A box with a computer hangs under a lunar lander's deck, open below. This lid closes it and carries two cameras. Datum: the lid's middle, x along the short side.
- Box: 120 x 156 mm outside, M3 threads at the corners of 108 x 144 mm.
- Camera bracket, with two 32 g cameras: two M3 screws with nuts, x = -46, y = ±20.
- Four guard pins beside the cameras: M3 studs 6 mm long with 2.4 mm nuts, x = -26 and -10, y = ±71.5.
- Two 3 mm camera leads in bushes 6.5 mm outside, x = 14, y = ±20.
- The box sheds 9.5 W by radiation alone, and the lid should do its share.
- One a year.

The lid is a flat sheet with holes, so it is laser cut from 2 mm aluminium 6061 in one pass, without tooling. It matches the box's outline, 120 x 156 mm, with 2 mm corner radii.

The guard pins limit the thickness. Their 6 mm studs must pass the sheet and a 2.4 mm nut, and at 2 mm some 1.6 mm of thread is left over. Two small cameras ask for nothing thicker.

All screws and studs pass through 3.4 mm holes: four at the corners, two for the bracket and four for the pins. Nuts inside save tapping a thin sheet. Two 6.5 mm holes take the lead bushes, which keep the cut edge off the cables.

Bare aluminium radiates poorly, so the lid is anodised, which brings its emissivity to about 0.8.

The model, in CadQuery:

```python
"""Avionics lid."""

import cadquery as cq

CLEAR = {2: 2.4, 2.5: 2.9, 3: 3.4, 4: 4.5, 5: 5.5, 6: 6.6}
WAY_D = 6.5
CASE_L = 120
CASE_W = 156
CASE_SCREWS = (108, 144)
LID_T = 2
CAMERA_BAR = (134, 24, 34)
GUARD_X = (-26, -10)
GUARD_Y = 71.5


def corners(size):
    return [(i * size[0] / 2, j * size[1] / 2) for i in (-1, 1) for j in (-1, 1)]


BAR_AT = -34  # the camera bar's bend, from the lid's middle
BAR_SCREWS = [(BAR_AT - CAMERA_BAR[1] / 2, side * 20) for side in (-1, 1)]
CAMERA_WAYS = [(14, side * 20) for side in (-1, 1)]
GUARDS = [(x, side * GUARD_Y) for x in GUARD_X for side in (-1, 1)]
cameras = True

lid = (
    cq.Workplane("XY")
    .box(CASE_L, CASE_W, LID_T, centered=(True, True, False))
    .edges("|Z")
    .fillet(2)
)
top = cq.Workplane("XY", origin=(0, 0, LID_T))
lid = lid.cut(top.pushPoints(corners(CASE_SCREWS)).circle(CLEAR[3] / 2).extrude(-LID_T))
if cameras:
    lid = lid.cut(top.pushPoints(BAR_SCREWS + GUARDS).circle(CLEAR[3] / 2).extrude(-LID_T))
    lid = lid.cut(top.pushPoints(CAMERA_WAYS).circle(WAY_D / 2).extrude(-LID_T))

result = lid
```
